- Wanted: the surface that the palm presses on, at the rear of a grabber's pistol grip. It must feel soft and hold in a wet hand.
- Datum: the handle's nose on the pole's axis; x back, y up, in mm.
- It covers a rigid PC-ABS back, whose rear face lies at x = 134, 144, 153, 160.5, 167 and 173 at y = −14, −34, −45, −56, −67 and −78.
- Its outside continues the handle's surface, which at those heights ends at x = 136.5, 147, 156, 163, 169.5 and 176.
- The handle's edge, which it meets flush, runs through (114, −10), (127, −30), (146, −58) and (163, −87). Above, the part ends under the barrel's tail, along a line from (116, −3.8) to (140, −0.7); at the heel it ends at about y = −91.
- Under the barrel's tail the grip's hollow stays open to the rear, 12.2 wide and up to y = 4.7 at its mouth. Behind the back, which reaches x = 138 there, that space is free, but its opening shows from behind.
- Load: up to 100 N from the palm, with the hand's twist.
- Quantity: 200,000 a year.

Softness and wet grip call for a rubber-like skin, and the palm's twist would roll a loose one off. I mould it in TPE directly over the rigid back, so the two leave the mould as one piece and need no glue or clips.

Inside, it takes the back's shape. Outside, it runs flush with the handle, which leaves about 3 mm of TPE, measured along the pole, over most of the palm. That is enough to give under the hand while the back carries the load. It is thicker at the heel, where the grip flares out past the back. Only along the barrel's tail is it not flush: the tail stands out past it, by 0.5 mm at the front and just over 3 mm at the rear corners, measured sideways.

A tab fills the open space under the barrel's tail. The mould's gate sits on its top edge, so the gate mark is hidden once the back is in the handle.

Each side has two rows of 13 shallow dimples, 0.35 mm deep, 5 and 10 mm behind the front edge.

The model, in CadQuery:

```python
"""Palm insert. A skin that is moulded over the grip's back."""

import cadquery as cq
from math import radians, tan

LIE = 13  # just over the grip's greatest half thickness
DRAFT = 1.5
CORE_DRAFT = 0.6
REACH = 40  # how far an open hollow runs on past its piece
GRIP_ROWS = [(74, -4.5, 138, 6, 6, 106, 0.72), (81.5, -8, 141.5, 2.3, 7.7, 108, 0.73), (90, -11.3, 142.7, -2, 9, 110, 0.74),
             (99, -14.5, 139.5, -7.5, 9.9, 113, 0.74), (105.5, -19, 136.5, -13.5, 10.5, 116, 0.72), (109.3, -25, 136.5, -20, 11, 119, 0.7),
             (111.8, -31.5, 140.5, -27, 11.4, 123.5, 0.7), (114.5, -40, 148.5, -35.5, 11.8, 130, 0.7), (118.7, -50, 156.5, -45.5, 12.1, 136.5, 0.7),
             (125, -59, 163, -55.5, 12.2, 143, 0.7), (126.5, -69, 169, -66, 12.2, 148.5, 0.7), (132.3, -77.5, 173.7, -75, 12, 153, 0.7),
             (134.3, -84, 179.5, -82, 11.9, 157, 0.67), (134.7, -88.7, 188, -85.7, 12.3, 161, 0.63), (135, -93, 193.5, -90.3, 12.9, 164, 0.59),
             (137, -97.5, 192.5, -95.5, 11.9, 165, 0.57), (143, -101, 187, -99.5, 9, 165, 0.57)]
SPLIT = [(114, -10), (119, -19), (127, -30), (138, -45.5), (146, -58), (152.5, -71), (157.5, -81), (163, -87), (172, -90), (184, -90.7)]
BROW = [(116, -3.8), (140, -0.7)]
DOT_R, DOT_DEPTH, DOT_ROWS, DOT_COUNT = 1, 0.35, (5, 10), 13  # dots on the palm insert, in rows behind the split
ROOM_ROWS = [(107.5, 4.2, 5.8, 113), (107.5, -5, 6.2, 114), (107.8, -14, 7.4, 116), (111.7, -23, 8.3, 119), (115.8, -34, 8.8, 126),
             (119.8, -45, 9.2, 134), (126, -56, 9.5, 142), (129.5, -67, 9.5, 148), (135.3, -78, 9.3, 154), (138, -90.3, 9.3, 158)]
BACK_ROWS = [(128, 137.5), (123, 138.3), (119.5, 134), (122, 135.2), (129, 144), (137, 153), (145, 160.5), (151, 167), (157, 173.3), (164, 185)]
CEMENT = 0.1
TAB_X, TAB_TOP, TAB_HALF = 135, 4.2, 5.6


def section(xa, ya, xb, yb, runs):
    """A closed section that stands on the line from a to b. Its upper half is straight runs and corners; a fullness of 0.55 is round."""
    way = cq.Vector(xb - xa, yb - ya, 0).normalized()
    place = lambda u, z: cq.Vector(xa, ya, z) + way * u
    edges = []
    for side in (1, -1):
        for *points, full in runs:
            a, *corner, b = [place(u, side * z) for u, z in points]
            if corner:
                edges.append(cq.Edge.makeBezier([a, a + (corner[0] - a) * full, b + (corner[0] - b) * full, b]))
            else:
                edges.append(cq.Edge.makeLine(a, b))
    return cq.Wire.assembleEdges(edges)


def cornered(points, radii):
    """The runs through the points, with a round at each corner."""
    runs, start = [], points[0]
    for before, corner, after, radius in zip(points, points[1:], points[2:], radii):
        ends = [(cq.Vector(corner) + (cq.Vector(p) - cq.Vector(corner)).normalized() * radius).toTuple()[:2] for p in (before, after)]
        runs += [(start, ends[0], 0), (ends[0], corner, ends[1], 0.55)]
        start = ends[1]
    return [*runs, (start, points[-1], 0)]


def slab(xa, ya, xb, yb, half, round_a, round_b):
    """Flat faces and round corners, drafted both ways from the parting."""
    width, lean = cq.Vector(xb - xa, yb - ya, 0).Length, half * tan(radians(DRAFT))
    return section(xa, ya, xb, yb, cornered([(0, 0), (lean, half), (width - lean, half), (width, 0)], (round_a, round_b)))


def oval(xa, ya, xb, yb, half, widest, full):
    """An egg-shaped section."""
    width, lean = cq.Vector(xb - xa, yb - ya, 0).Length, half * tan(radians(DRAFT))
    crest = (width * (widest - xa) / (xb - xa), half)
    return section(xa, ya, xb, yb, [((0, 0), (lean, half), crest, full), (crest, (width - lean, half), (width, 0), full)])


def flowing(shape, rows):
    """A loft through the rows, with a section eased in between each two."""
    beyond = lambda a, b, c: [3 * p - 3 * q + r for p, q, r in zip(a, b, c)]
    padded = [beyond(*rows[:3]), *rows, beyond(*rows[:-4:-1])]
    between = [[(9 * (b + c) - a - d) / 16 for a, b, c, d in zip(*padded[k:k + 4])] for k in range(len(rows) - 1)]
    return cq.Solid.makeLoft([shape(*row) for pair in zip(rows, between) for row in pair] + [shape(*rows[-1])])


def palm_bay():
    """What the palm insert takes of the grip's back."""
    back = SPLIT[-1][0] + REACH
    edge = cq.Workplane("XY", origin=(0, 0, -LIE - 5)).spline(SPLIT)
    brow = (cq.Vector(BROW[1]) - cq.Vector(BROW[0])).normalized()
    return (
        edge.lineTo(back, SPLIT[-1][1] - 1)
        .lineTo(back, BROW[1][1] + 3)
        .lineTo(*BROW[1])
        .lineTo(*BROW[0])
        .spline([SPLIT[0]], tangents=[brow * -1, edge.val().tangentAt(0)], includeCurrent=True)
        .wire()
        .extrude(2 * (LIE + 5))
    )


def palm_outline():
    """The bay, and the tab that fills the slot under the handle's tail."""
    tab = [slab(TAB_X + run, BROW[0][1] - 2, TAB_X + run, TAB_TOP + run / 90, TAB_HALF + run / 90, 0.5, 0.5) for run in (0, 2 * REACH)]
    return palm_bay().union(cq.Workplane(obj=cq.Solid.makeLoft(tab)))


def back_section(x, y, half, widest, bend, back):
    """Follows the grip's hollow as far as the bend, and rounds off behind it."""
    half, lean = half - CEMENT, half * tan(radians(DRAFT))
    crest, turn = (widest - x, half), (bend - x, half + (bend - widest) * tan(radians(CORE_DRAFT)))
    return section(x, y, back, y, [((0, 0), (lean, half - lean), crest, 0.68), (crest, turn, 0), (turn, (back - x - lean, turn[1]), (back - x, 0), 0.68)])


def back_rows(past):
    """The rows of the hollow and of the back together; the first and last lie so far past the hollow's roof and floor."""
    shifts = [past, *[0] * (len(ROOM_ROWS) - 2), -past]
    return [(x, y + shift, *room, *back) for (x, y, *room), back, shift in zip(ROOM_ROWS, BACK_ROWS, shifts)]


def back_form():
    return cq.Workplane(obj=flowing(back_section, back_rows(1.5)))


def palm_form():
    grip = flowing(oval, GRIP_ROWS)
    split, dots = cq.Edge.makeSpline([cq.Vector(point) for point in SPLIT[:-3]]), []
    for row, behind in enumerate(DOT_ROWS):
        for k in range(DOT_COUNT):
            above = split.positionAt((k + row / 2) / DOT_COUNT) + cq.Vector(behind, 0, LIE)
            plumb = cq.Edge.makeLine(above, cq.Vector(above.x, above.y, 0))
            point = cq.Vector(above.x, above.y, max(v.Z for v in plumb.intersect(grip).Vertices()))
            normal = grip.facesIntersectedByLine(above, cq.Vector(0, 0, -1))[0].normalAt(point).normalized()
            x, y, z = (point + normal * (DOT_R - DOT_DEPTH)).toTuple()
            dots += [(x, z, -y), (x, -z, -y)]  # in the XZ plane's own coordinates
    return cq.Workplane(obj=grip).cut(cq.Workplane("XZ").pushPoints(dots).sphere(DOT_R, combine=False))


result = palm_outline().cut(back_form()).intersect(palm_form())
```
